- Sets the end play of two ball bearings that carry a vehicle's drive wheel.
- It lies between the inner ring of one bearing (85 x 110 x 13 mm) and a 91 mm shoulder. The seat between them is 85 mm in diameter.
- Tolerances of the stack leave a gap of 0.3 to 1.2 mm there, nominally 0.5.
- End play must come out at 0.02 to 0.12 mm.
- Neither face turns against it. The wheel pushes sideways with up to 1,200 N.
- Grease on one side. One per wheel, 600 wheels a year.

Holding every length in the stack to a few hundredths would cost more than measuring the gap and picking a ring to suit. So this is a flat ring, cut by laser from sheets of 0.3 to 1.2 mm in steps of 0.05. The gap is measured with the bearings' own play pushed out, and the ring picked is 0.05 to 0.1 mm thinner.

The ring drawn is the nominal one, 0.5 mm thick. The nominal gap of 0.5 mm counts each bearing's two rings as flush. Such a bearing has about 0.024 mm of radial clearance, of which the outer ring's press fit takes about 0.015. With 7 mm balls in grooves of 52% of their diameter, the 0.009 mm left gives 2 x √(0.009 x 0.04 x 7) = 0.1 mm of play along the axle. Pushed out, it opens the gap to 0.6 mm, and the ring leaves 0.1 mm of end play. Bearings with more or less play get another ring, by the measured gap.

301 spring steel is sold in close thicknesses and is hard enough not to be squeezed thinner. It needs no coating, which would add to the thickness.

The bore is 85.5 mm, so the ring drops over the 85 mm seat with 0.25 mm a side. The outside is 91 mm, flush with the shoulder.

The bearing's corner of about 1 mm and a 0.5 mm chamfer on the shoulder leave the ring pressed from 87 to 90 mm in diameter. That area is π/4 x (90² - 87²) = 417 mm², so 1,200 N presses with only 2.9 MPa.

CAD program (FreeCAD, mm):

```python
"""Wheel shim. Cut from sheets of 0.3 to 1.2, and picked for an end play of 0.02 to 0.12 in the wheel bearings"""

import FreeCAD as App
import Part
from FreeCAD import Vector

HUB_SHOULDER_D = 91
SHIM_T, SHIM_BORE = 0.5, 85.5

shim = Part.makeCylinder(HUB_SHOULDER_D / 2, SHIM_T).cut(Part.makeCylinder(SHIM_BORE / 2, SHIM_T))

result = shim
Part.show(result)
```
